Three small joints of a manual tile cutter turn on the same kind of pin, and one design should serve all three. That makes 60,000 a year.

- Scoring wheel: carbide, 6 mm bore, 3 mm thick, in the middle of a 12 mm thick fork with 6 mm holes.
- Breaking foot: a 5 mm tongue with a 6.1 mm hole, in a fork 12 mm thick overall with a 5.6 mm gap and 6 mm holes. It carries up to 1,060 N.
- Crank ball: a knob with a bore of at least 6.2 mm and a 10.2 mm thick web, turning on the end of a crank under a 1.6 mm washer. The crank has an M5 thread, 11 mm deep.
- On the forks an M5 lock nut, 6.2 mm high, closes the far side. It must be tightened fully without pinching the fork.
- Fitted with a screwdriver, in grit and damp.

If a nut clamps an aluminium fork, the wheel binds. I therefore make a shoulder screw whose shoulder is 12.2 mm long, 0.2 mm more than the fork. The nut locks against the shoulder and the fork stays free. On the crank the same length leaves the ball's web 0.4 mm of end play under its washer.

The shoulder is 5.94 mm in diameter, so that it still enters a 6 mm hole after 8 µm of zinc. At the foot, 530 N on each of two shear planes of 27.7 mm² is only 19 MPa. The steel is 23MnB4, hardened to about 30 HRC, because a carbide bore turns on it.

At this number it is cold headed, with a 10 mm pan head and a cross recess, and the M5 thread is rolled. A relief 1.2 mm long behind the thread lets the nut run right up to the shoulder. The thread's end, 8.5 mm beyond the shoulder, passes through the lock nut and fits the crank's hole.

CAD program (CadQuery, mm):

```python
"""Axle. A pan-head shoulder screw, M5: the axle of the wheel, the breaker and the crank's ball."""

import cadquery as cq

HOLDER_T = 12
AXLE_D, AXLE_THREAD, AXLE_HEAD, AXLE_RECESS = 5.94, 8.5, (10, 3.5), (5, 1.2, 2)
AXLE_SHOULDER, AXLE_RELIEF = HOLDER_T + 0.2, (3.9, 1.2)  # the nut seats on the shoulder and leaves the fork free


def cross(span, arm, depth):
    """A cross-shaped cutter, standing on the XY plane."""
    upright = (True, True, False)
    return (
        cq.Workplane("XY")
        .box(span, arm, depth, centered=upright)
        .union(cq.Workplane("XY").box(arm, span, depth, centered=upright))
    )


(head, high), (neck, relief), tip = AXLE_HEAD, AXLE_RELIEF, -AXLE_SHOULDER - AXLE_THREAD
axle = (
    cq.Workplane("XZ")
    .moveTo(0, high)
    .lineTo(head / 2 - 2.2, high)
    .tangentArcPoint((head / 2, high - 2.2), relative=False)
    .lineTo(head / 2, 0.3)
    .tangentArcPoint((head / 2 - 0.3, 0), relative=False)
    .lineTo(AXLE_D / 2, 0)
    .lineTo(AXLE_D / 2, -AXLE_SHOULDER)
    .lineTo(neck / 2, -AXLE_SHOULDER)
    .lineTo(neck / 2, -AXLE_SHOULDER - relief)
    .lineTo(2.5, -AXLE_SHOULDER - relief)
    .lineTo(2.5, tip + 0.5)
    .lineTo(2, tip)
    .lineTo(0, tip)
    .close()
    .revolve(360, (0, 0, 0), (0, 1, 0))
    .cut(cross(*AXLE_RECESS).translate((0, 0, high - AXLE_RECESS[2])))
)

result = axle
```
